An oil-filled servo that tilts an underwater vehicle's planes needs a mount in a flooded box. The servo lies on its side, its output axis level and 25 mm above a flat deck. Its case is 40.4 × 20 mm, with the axis 10.1 mm from one end, and its ears have four holes at 49.5 × 10 mm for 3.5 mm tapping screws. The ears' seating plane is the datum across the boat. The deck has M3 threads 36 mm to each side of the case's middle, at 8 mm on the arm's side of the datum and 13 mm on the other. The rod pulls with up to 106 N, 20 mm out from the datum and 9 mm above the deck. The servo and its fixed lead go in from above. Salt water surrounds it all. Five a year are needed.

The mount is an upright plate on a foot, with an open slot. For five a year I sinter it in PA12 as one piece, which needs no tooling and cannot rust.

The plate is 12 mm thick, so the tapping screws get deep holes of 2.8 mm. Its slot is 41 mm wide and open at the top, so the servo drops in with its lead attached. Below the case the plate is solid down to the foot, which ties both ears together.

The foot is 82 × 31 mm and 4 mm thick, with four 3.4 mm holes outside the ends of the plate, where a driver reaches them from above. The rod pulls only 9 mm above the deck, so tipping is slight. Each screw takes about 106 ÷ 4 = 27 N directly. The pull's 22.5 mm offset from the screws' centre adds about 16 N.

CAD program (CadQuery, mm):

```python
"""Servo bracket."""

import cadquery as cq

CLEAR = {3: 3.4, 4: 4.5}
PLAY = 0.2  # between printed or bonded pieces
SERVO_L = 40.4
SERVO_W = 20
SERVO_AX = 10.1
SERVO_EARS = 54.5
SERVO_MID = SERVO_AX - SERVO_L / 2
SERVO_HOLES = [(SERVO_MID + x, y) for x in (-24.75, 24.75) for y in (-5, 5)]
SLAB_T, SLAB_W, SLAB_BACK, TAPPING_PILOT = 12, 29, 20, 2.8
DECK_H = 62
BRACKET_FOOT_T = 4
BRACKET_SCREWS = [(SERVO_MID + x, y) for x in (-36, 36) for y in (-8, 13)]
PLANE_H = 87


def servo_slab(fore, aft, side):
    """The plate that a servo's ears lie on, in the servo's own frame. It has a wall on one side only: the servo slides in from the other, lead and all."""
    return (
        cq.Workplane("XY")
        .moveTo((fore + aft) / 2, side * (SLAB_BACK - SLAB_W / 2) / 2)
        .rect(fore - aft, SLAB_BACK + SLAB_W / 2)
        .extrude(-SLAB_T)
        .moveTo(SERVO_MID, -side * SLAB_W / 2)
        .rect(SERVO_L + 3 * PLAY, SERVO_W + 3 * PLAY + SLAB_W)
        .cutBlind(-SLAB_T)
        .pushPoints(SERVO_HOLES)
        .circle(TAPPING_PILOT / 2)
        .cutBlind(-SLAB_T)
    )


# x aft, z to starboard and y down, as its servo lies
drop, reach = PLANE_H - DECK_H, SERVO_EARS / 2 + 2
web = cq.Workplane("XY", origin=(SERVO_MID, SLAB_BACK, -SLAB_T)).box(
    2 * reach, drop - SLAB_BACK, SLAB_T, centered=(True, False, False)
)
foot = (
    cq.Workplane("XZ", origin=(0, drop, 0))
    .moveTo(SERVO_MID, -2.5)
    .rect(82, 31)
    .extrude(BRACKET_FOOT_T)
    .edges("|Y")
    .fillet(4)
    .pushPoints([(x, -y) for x, y in BRACKET_SCREWS])
    .circle(CLEAR[3] / 2)
    .cutBlind(BRACKET_FOOT_T)
)
bracket = servo_slab(SERVO_MID + reach, SERVO_MID - reach, 1).union(web).union(foot)

result = bracket
```
